A piston rod has to push and pull a plate without passing the plate's alignment errors back to the rod's seal. This coupling sits on the rod's end, which is 7.96 mm in diameter and has an M4 thread. The plate has a fork 5.5 mm thick, within 0.05 mm either way before a coating that adds up to 0.025 mm. Its slot is 11 mm wide and open to one side. In front of the fork is a recess 15 mm wide and 4.5 mm deep, and nothing may stand out of it. Behind the fork, a retaining ring comes as near as 2.3 mm. The coupling must float 0.5 mm across the rod, never jam, and have at most 0.25 mm of play along it. Forces are 141 N pushing and 106 N pulling; 3,000 a year.

A spool does this with one part: its neck lies in the slot and its flanges push and pull on the fork. Since it enters from the side, it needs no split. It is turned from 303 stainless and passivated, so it slides on the plate without rusting.

The neck is 10 mm across, for 0.5 mm of float to each side. It is 5.65 mm long, within 0.03 mm either way. Against the coated fork, the play is then 0.045 to 0.23 mm, so it never jams.

Both flanges are 14 mm across, which also leaves 0.5 mm in the recess. The rear one is only 1.8 mm thick. With the play it reaches at most about 2 mm behind the fork, clear of the retaining ring. The front one is 3.4 mm thick, because it holds the countersunk head of the M4 screw, and it stays about 1 mm below the plate's front.

CAD program (build123d, mm):

```python
"""Floating bushing. Its front face lies at z = 0."""

from build123d import *

LEAD_IN = 0.3  # chamfer on both rims of each flange
CLEARANCE = {2: 2.4, 2.5: 2.9, 3: 3.4, 4: 4.5}
PLATE_T = 10
RECESS_DEPTH = 4.5
BUSH_D, BUSH_FRONT, BUSH_REAR = 14, 3.4, 1.8
BUSH_NECK_D, BUSH_PLAY = 10, 0.15  # it floats in the fork, so the plate's alignment errors can't load the rod's seal
BUSH_NECK = PLATE_T - RECESS_DEPTH + BUSH_PLAY
BUSH_L = BUSH_FRONT + BUSH_NECK + BUSH_REAR
BUSH_CSK_D = 9
ON_BASE = (Align.CENTER, Align.CENTER, Align.MIN)


def facing(at, way):
    """A hole's mouth at a point, looking out along a way."""
    return Plane(origin=at, z_dir=way).location


with BuildPart() as bushing:
    Cylinder(BUSH_D / 2, BUSH_L, align=ON_BASE)
    with BuildSketch(Plane.XZ):
        with Locations((BUSH_NECK_D / 2, BUSH_FRONT)):
            Rectangle(BUSH_D, BUSH_NECK, align=Align.MIN)
    revolve(axis=Axis.Z, mode=Mode.SUBTRACT)
    chamfer(bushing.edges().filter_by(GeomType.CIRCLE).group_by(SortBy.RADIUS)[-1], LEAD_IN)
    with Locations(facing((0, 0, 0), (0, 0, -1))):
        CounterSinkHole(CLEARANCE[4] / 2, BUSH_CSK_D / 2, BUSH_L, 90)

result = bushing.part
```
